This is the load deck of a mobile robot, 200 a year. Wafer carriers stand on it, up to 2,000 N in all, and an arm's pedestal is bolted through it at one end.

x and y count from the vehicle's middle. Below are 40 mm wide steel rails: along y = ±349, and across at x = ±518, -244, 90 and 415. The cabinet under it measures 1,080 x 750 mm, with corners cut 93 mm at 45°.

The pedestal's M8 bolts pass at x = -518 and -244, y = ±120. Its 8 mm pins enter at (-518, -60) and (-244, 60). Its cover has M4 screws at x = -411 and -351, y = ±307. Leads pass at (-381, -250) through a 20 mm grommet, and a hand must reach through at (-381, 0). An aerial with an M5 stud stands at (-216, 115).

The top is wiped daily and must have no open screw holes in the load area.

Between rails the plate spans 294 mm. With 2,000 N in the middle of a strip 300 mm wide, 10 mm of aluminium sees 29 MPa and sags 0.6 mm. At 5 mm it would sag nearly 5 mm, and carriers would tilt. So it is 10 mm 6061, laser-cut to the cabinet's outline and powder-coated.

The thickness also keeps the top closed: the deck's own four M5 threads are blind, from below, over the side rails. The upper edge is rounded 3 mm for hands and wiping cloths.

The pedestal's bolts pass through 9 mm holes and clamp the plate onto the rails. One pin has a reamed 8 mm hole. The other has a slot 11 mm long that points at the first, so spacing errors cannot jam them and the pedestal still cannot turn. A 150 mm opening at the arm's axis lets a hand through to the connectors.

CAD program (OpenSCAD, mm):

```openscad
/* Deck. */

$fn = 96;

HALF_L = 540;
HALF_W = 375;
SHEET = 2;
PANEL = 4;
DECK = 10;
DECK_EDGE = 3;
CORNER_TOP = 93;
CORNER_R = 5;
A1_X = -381;
PEDESTAL_FOOT_Y = 345;
DOME_Y = -250;
AERIAL_AT = [-216, 115];
TUBE = 40;
CATCH_LIP = 2;
SIDE_POST_Y = HALF_W - PANEL - CATCH_LIP - TUBE / 2;
END_POST_X = HALF_L - SHEET - TUBE / 2;
DECK_SCREW_X = [-150, 340];
CORE_BOLT_Y = 120;
CORE_PIN_Y = 60;
PIN_SLOT = 11;
BASE_PIN = 8;
HAND_HOLE = 150;  // lets a hand through at the arm's axis
DOME_HOLE = 20;
M5 = 5;
M5_PITCH = 0.8;
M4_CLEAR = 4.5;  // ISO 273 medium
M8_CLEAR = 9;
DRILL_POINT = tan(20);
EPS = 0.01;

CORE_X = END_POST_X + A1_X;
PEDESTAL_SCREW_Y = PEDESTAL_FOOT_Y - 38;

function four(x, y) = [[x, y], [-x, y], [-x, -y], [x, -y]];

// A round post with its top edge filleted.
module corner_post(r, h, edge) {
    steps = 24;
    rotate_extrude()
        polygon(concat(
            [[0, 0], [r, 0]],
            [for (i = [0:steps])
                let (a = 90 * i / steps)
                [r - edge + edge * cos(a), h - edge + edge * sin(a)]],
            [[0, h]]
        ));
}

module plate() {
    back = CORNER_TOP + CORNER_R * tan(22.5);
    hull()
        for (p = concat(four(HALF_L - CORNER_R, HALF_W - back),
                        four(HALF_L - back, HALF_W - CORNER_R)))
            translate(p) corner_post(CORNER_R, DECK, DECK_EDGE);
}

module through(at, d) {
    translate([at[0], at[1], -EPS]) cylinder(d = d, h = DECK + 2 * EPS);
}

// Blind, for a screw that goes in so far.
module tapped_blind(at, m, pitch, depth) {
    thread = depth + 1.5 * pitch + 0.3;
    // Diameter and full depth of the drill that goes first.
    core = m - pitch;
    full = thread + 1.5 * pitch + 0.2;
    translate(at)
        rotate_extrude()
            polygon([
                [0, -EPS], [m / 2, -EPS], [m / 2, thread],
                [core / 2, thread], [core / 2, full],
                [0, full + core / 2 * DRILL_POINT]
            ]);
}

module pin_slot() {
    translate([A1_X + CORE_X, CORE_PIN_Y, -EPS])
        rotate(atan2(CORE_PIN_Y, CORE_X))
            hull()
                for (side = [1, -1])
                    translate([side * (PIN_SLOT - BASE_PIN) / 2, 0])
                        cylinder(d = BASE_PIN, h = DECK + 2 * EPS);
}

difference() {
    plate();
    pin_slot();

    for (p = four(CORE_X, CORE_BOLT_Y))
        through([A1_X + p[0], p[1]], M8_CLEAR);
    through([A1_X - CORE_X, -CORE_PIN_Y], BASE_PIN);
    for (x = DECK_SCREW_X, side = [1, -1])
        tapped_blind([x, side * SIDE_POST_Y], M5, M5_PITCH, 5);
    for (x = [-30, 30], side = [1, -1])
        through([A1_X + x, side * PEDESTAL_SCREW_Y], M4_CLEAR);
    through(AERIAL_AT, M5);
    through([A1_X, DOME_Y], DOME_HOLE);
    through([A1_X, 0], HAND_HOLE, $fn = 288);
}
```
